- Gives the screws of a soil scoop something to hold in the end of a rover's forearm tube.
- Datum: the tube's end face and axis.
- Tube: 25.4 mm outside, bored to 22.6 mm for 18 mm.
- The scoop's two straps, 3 mm thick, lie on opposite sides of the tube. M3 x 10 button screws pass through them 5 and 13 mm from the end.
- Two 1.5 mm leads, each with a small plug on it, run from the scoop up inside the tube, a quarter turn from the straps.
- Digging pushes the scoop's lips with 19 N, square to the screws and 93 mm beyond the tube's end.
- Sand may get in.
- One a year.

The bored wall is only 1.4 mm thick, less than three turns of an M3 thread. A solid 6061 plug behind it gives each screw 5.6 mm of thread: 10 mm less the strap and the wall.

It is turned to 22.56 mm, a sliding fit, and is 18 mm long, the depth of the bore. Two M3 holes run right through, 5 and 13 mm from the end, so each serves a screw from both sides. The digging push makes 19 N x 102 mm = 1.9 N m about the middle of the screws. At 8 mm spacing that is about 120 N on each of the four.

One side is milled flat, 4 mm from the axis. This opens a way 7.3 mm high for the leads and their plugs, and still leaves 2.5 mm of metal beside the threads. Tumbling takes off the edges that could cut the leads.

The model, in CadQuery:

```python
"""Scoop plug. Fills the forearm's end, so that the frame's straps are screwed to solid metal."""

import cadquery as cq

LEAD_IN = 0.3
RUN = 0.04
PLUG_L = 17
FOREARM_SEAT = 22.6
STRAP_SCREWS_Z = (-5, -13)
LEAD_WAY_X = 4  # the flat on the forearm's plug, which the leads pass


d = FOREARM_SEAT - RUN
part = cq.Workplane("XY").circle(d / 2).extrude(-PLUG_L - 1).edges("%CIRCLE").chamfer(LEAD_IN)
lead_way = cq.Workplane("YZ", origin=(LEAD_WAY_X, 0, 0)).rect(2 * d, 4 * PLUG_L).extrude(d)
strap_screws = cq.Workplane("XZ").pushPoints([(0, z) for z in STRAP_SCREWS_Z]).circle(3 / 2).extrude(d, both=True)

result = part.cut(lead_way).cut(strap_screws)
```
